- Guides a steel rack piston in its bore and keeps metal off metal.
- Bore: 15 mm, hard anodised aluminium, greased.
- Piston: 14.4 mm across, with a groove 13 mm across and 2.7 wide.
- The ring must pass over the piston's end into its groove without tools that mark the steel.
- On assembly it slides past a gear opening in the side of the bore.
- Side load: up to about 80 N, from the teeth at 1.0 MPa of air.
- Motion: 18.6 mm strokes at up to 44 mm/s. No air pressure acts on it.
- Four in each unit, 12,000 a year.

At 12,000 a year a small mould pays, and acetal slides well on anodised aluminium with grease. The split is moulded in, so no cutting follows.

The ring is 13 inside and 14.8 outside. It fills the groove's depth and stands 0.2 mm proud of the piston, which is the gap left between the metals when the ring is pressed to the bore. The 0.2 mm on diameter lets it run free. A width of 2.5 leaves 0.2 mm of end play in the groove.

To pass over the piston the ring opens by 1.4 mm in diameter. With a 0.9 mm wall that strains the acetal by only about 1 %, so it springs back. The split is 1.2 mm wide.

Chamfers of 0.3 on both outer edges lead it past the gear opening. They leave a 1.9 mm land, so the pressure is 80 / (14.8 x 1.9) = 2.8 MPa.

CAD program (CadQuery, mm):

```python
"""Wear ring."""

import cadquery as cq

EDGE = 0.3
BORE_D = 15
RING_GROOVE_D = 13
RING_W, RING_D, RING_SPLIT = 2.5, BORE_D - 0.2, 1.2

result = (
    cq.Workplane("XY")
    .circle(RING_D / 2)
    .extrude(RING_W / 2, both=True)
    .edges("%CIRCLE")
    .chamfer(EDGE)
    .cut(cq.Workplane("XY").circle(RING_GROOVE_D / 2).extrude(RING_W, both=True))
    .cut(cq.Workplane("XY").box(RING_SPLIT, RING_D, RING_W, centered=(True, False, True)))
)
```
